- Carries the force of a clamping cylinder from a load cell down to a presser foot, and ties both to a guided slider.
- Datum: the presser's top face. The presser has an M8 thread, 12 mm deep.
- Slider: underside at 22 mm, 22 mm thick, with an 8.5 mm through hole. It has to be gripped firmly.
- Load cell: stands on the slider, M8 thread 12 mm deep.
- Up to 6 mm above the datum a fixed holder stands beside the stem, and nothing may reach further than 8 mm from the axis. Above that the nearest fixed part, a guide rail, stands 20 mm away.
- Push up to 320 N, and less in pull, at each feed step.
- Threads must not loosen under repeated strokes.
- Abrasive dust. 60 a year.

Three parts have to stay in line, so I join them with one turned stem. An M8 stud, 12 mm long, goes into the presser. A 14 mm neck sits on it with a full shoulder and stays inside the 8 mm radius the holder leaves. At 22 mm the neck ends in a second shoulder for the slider.

The upper stud is 32 mm long: 22 through the slider and 10 into the load cell. Tightening the cell clamps the slider between cell and shoulder. Both threads get thread lock. A disc 24 mm in diameter and 6 mm thick sits on the neck from 9 to 15 mm, above the holder.

The lower thread ends in a 6.2 mm relief, so that the shoulder seats. Even if the whole 320 N passed there, it would be 320 / 30.2 = 11 MPa.

I turn it from 303 stainless bar, with the lower stud in a second chucking, and passivate it.

The model, in CadQuery:

```python
"""Stem. M8 at both ends, set with thread lock: presser below, slider and load cell above."""

import cadquery as cq

STEM_NECK = (14, 22)
STEM_DISC = (24, 9, 15)
STEM_ENDS = (12, 32)

(neck_d, neck_h), (disc_d, disc_low, disc_high), (below, above) = STEM_NECK, STEM_DISC, STEM_ENDS
neck, disc, top = neck_d / 2, disc_d / 2, neck_h + above

stem = (
    cq.Workplane("XZ")
    .polyline([
        (0, -below), (3.2, -below), (4, 0.8 - below), (4, -2.5), (3.1, -2.5), (3.1, 0), (neck, 0),
        (neck, disc_low), (disc, disc_low), (disc, disc_high), (neck, disc_high),
        (neck, neck_h), (4, neck_h), (4, top - 0.8), (3.2, top), (0, top),
    ])
    .close()
    .revolve(360, (0, 0, 0), (0, 1, 0))
)

result = stem
```
